Slit wire can stick in the grooved roller of a cable stripper and wind round it. A part is needed on the outlet side to lift it out. Heights count from the roller's axis, distances forward from it.

- The roller is 36 mm across. Its V groove is 84° wide and 18 mm across at the bottom.
- The wire leaves forward. Its underside is at a height of 9.2 mm for the thinnest wire (1 mm) and 14.2 mm for the thickest (21 mm), so the part must be adjustable.
- It mounts on two 11 mm square lugs with M6 threads, 76.5 mm apart at height -19. Their faces are 24 mm forward. M6 washers are 12 mm across.
- The base lies at height -57.
- A hardened blade, 44 mm across, comes down to 31.4 mm above the axis at its centre. Its edge must not be harmed if the two meet.
- Loads are light. 4,000 a year.

Lifting wire takes little force, but the part may meet the blade. It is therefore soft 5052 aluminium: a wrong setting nicks the part and leaves the edge whole. A 2 mm sheet is laser-cut, bent once and tumbled.

The plate is 93 × 47 mm. A pointed tooth on its upper edge is bent 55° toward the roller, with an inside radius of 2 mm, and ends 14.7 mm from the axis plane. Set for the thinnest wire, its tip lies 1.4 mm inside the roller's rim.

With the plate at its lowest, the tip's top is at height 3.7. It has to rise by 5.5 to 10.5 mm for the wires given. Two slots allow 27 mm, which is more than needed. Up to 12 mm the tooth clears the lowered blade; above that they can touch.

The slots are 8 mm wide, so lug and washer both bear on their two sides when the M6 screws clamp the plate.

The part in OpenSCAD (millimetres):

```openscad
// Outlet plate. The tooth is bent toward the roller, and lifts the wire out of the V. Set under any wire, it clears the blade at any depth.
//
// It is of soft aluminium: left too high, it is nicked and the edge is not.
//
// Origin: the middle of the plate's lower edge, on its front face; y is up, z points to the roller.
// FRONT_LUG_H and OUTLET_AT (the lower edge with the plate at its lowest) count from the base, 57 below the roller's axis.

$fn = 96;
eps = 0.01;

M6 = 6;
FRAME_W = 65.5;
LEG_OUT = FRAME_W / 2;
LUG_W = 11;
FRONT_LUG_H = 38;
LUG_X = LEG_OUT + LUG_W / 2;
PLATE_T = 2;
OUTLET_W = 93;
OUTLET_H = 47;
OUTLET_R = 7;
OUTLET_AT = 2;
OUTLET_TRAVEL = 27;
OUTLET_SLOT_W = 8;
TOOTH_FOOT = 11;
TOOTH_ROOT = 2.5;
TOOTH_W = 8;
TOOTH_L = 12;
TOOTH_ANGLE = 55;
TOOTH_TIP = 0.8;

module slot(length, width) {
    hull()
        for (s = [-1, 1])
            translate([0, s * (length - width) / 2])
                circle(d = width);
}

// The outlet plate's outline, from its lower edge up to the root of the tooth.
module outlet_flat(tooth_root) {
    difference() {
        union() {
            offset(r = -PLATE_T) offset(delta = PLATE_T) {
                translate([-OUTLET_W / 2 + OUTLET_R, OUTLET_R])
                    offset(r = OUTLET_R)
                        square([OUTLET_W - 2 * OUTLET_R, OUTLET_H - 2 * OUTLET_R]);
                translate([0, OUTLET_H])
                    polygon([
                        [-TOOTH_FOOT / 2, 0], [TOOTH_FOOT / 2, 0],
                        [TOOTH_W / 2, TOOTH_ROOT], [-TOOTH_W / 2, TOOTH_ROOT]
                    ]);
            }
            translate([-TOOTH_W / 2, OUTLET_H])
                square([TOOTH_W, tooth_root]);
        }
        for (x = [-LUG_X, LUG_X])
            translate([x, FRONT_LUG_H - OUTLET_AT - OUTLET_TRAVEL / 2])
                slot(OUTLET_TRAVEL + M6, OUTLET_SLOT_W);
    }
}

module tooth_flat() {
    half_angle = atan(TOOTH_W / 2 / TOOTH_L);
    hull() {
        translate([-TOOTH_W / 2, -eps])
            square([TOOTH_W, eps]);
        translate([0, TOOTH_L - TOOTH_TIP / sin(half_angle)])
            circle(r = TOOTH_TIP);
    }
}

bend = [0, OUTLET_H + TOOTH_ROOT, 2 * PLATE_T];

union() {
    linear_extrude(PLATE_T)
        outlet_flat(TOOTH_ROOT + eps);

    translate(bend) {
        rotate([0, 90, 0])
            rotate_extrude(angle = TOOTH_ANGLE)
                translate([PLATE_T, -TOOTH_W / 2])
                    square([PLATE_T, TOOTH_W]);

        rotate([TOOTH_ANGLE, 0, 0])
            translate([0, 0, -2 * PLATE_T])
                linear_extrude(PLATE_T)
                    tooth_flat();
    }
}
```
